A toy robot walks because a rod in each rigid leg reaches through the sole, lifts that side and sweeps it along. The rod hangs on a 2.0 mm crank pin that circles at 1.5 mm radius about an axis 53 mm above the table. It is guided by a fixed 2.0 mm pin, 32 mm above the table and straight below that axis. Its lower end should touch the table when the throw is level, stand over 1 mm out of the sole at the bottom, and clear the table at the top. It passes slots 1.4 wide and 14.5 long at heights 44 and 7, and one 2 × 15 in the sole. Walking loads it with 0.7 N; a jam with the key forced, 14 N at level throw and more toward the dead centres. It runs dry on brass pins. 40,000 a year.

All the motion lies in one plane, so a flat blank is enough: 0.6 mm DC01, 5 mm wide, zinc plated, with eye and slot pierced together so that their distance holds.

Both openings are 2.15 mm wide for the 2.0 mm pins. The distance between the pins runs from 19.5 to 22.5 mm. The slot's end centres lie at 19 and 23, so the pin never strikes an end.

The foot has two rounded lugs, 5.6 mm apart, with tips of 0.8 mm radius. From eye to lug centres is 52.1 mm. At the bottom of the stroke the tips stand 52.1 + 0.8 − 51.5 = 1.4 mm below the sole.

As a strut with the slotted section all along, it buckles at π² × 206,000 × 0.051/52² = 38 N, against 14 at level throw. Jammed close to a dead centre it can bend; that is to be tested.

CAD program (OpenSCAD, mm):

```openscad
// Push rod. Origin in the middle of its eye.

$fn = 96;

CRANK_Z = 53;
THROW = 1.5;
PIN_D = 2;
ROD_T = 0.6;
ROD_W = 5;
ROD_PLAY = 0.15;
GUIDE_Z = 32;
// two lugs, one behind the other
LUG_X = 2.8;
LUG_W = 3.2;
LUG_H = 2.5;
LUG_TIP = 0.8;
LUG_FLARE = 3.5;
LUG_SLANT = 60;
ROD_LEAN = atan2(THROW, CRANK_Z - GUIDE_Z);
ROD_L = (CRANK_Z - LUG_TIP - LUG_X * sin(ROD_LEAN)) / cos(ROD_LEAN);  // eye to lug centres: with the throws level, the lugs just touch the floor
SIDES = [-1, 1];

way = PIN_D + ROD_PLAY;
root = LUG_H - ROD_L;

module flare() {
    foot = LUG_X + LUG_W / 2;
    top = foot - LUG_FLARE / tan(LUG_SLANT);
    polygon([[-foot, 0], [foot, 0], [top, LUG_FLARE], [-top, LUG_FLARE]]);
}

module lug() {
    circle(LUG_TIP);
    polygon([[-LUG_TIP, 0], [LUG_TIP, 0], [LUG_W / 2, LUG_H], [-LUG_W / 2, LUG_H]]);
}

module guide_slot() {
    hull()
        for (side = SIDES)
            translate([0, side * (THROW + 0.5)])
                circle(way / 2);
}

module rod() {
    linear_extrude(ROD_T, center = true)
        difference() {
            union() {
                circle(ROD_W / 2);
                translate([-ROD_W / 2, root])
                    square([ROD_W, -root]);
                translate([0, root])
                    flare();
                for (side = SIDES)
                    translate([side * LUG_X, -ROD_L])
                        lug();
            }
            circle(way / 2);
            translate([0, GUIDE_Z - CRANK_Z])
                guide_slot();
        }
}

rod();
```
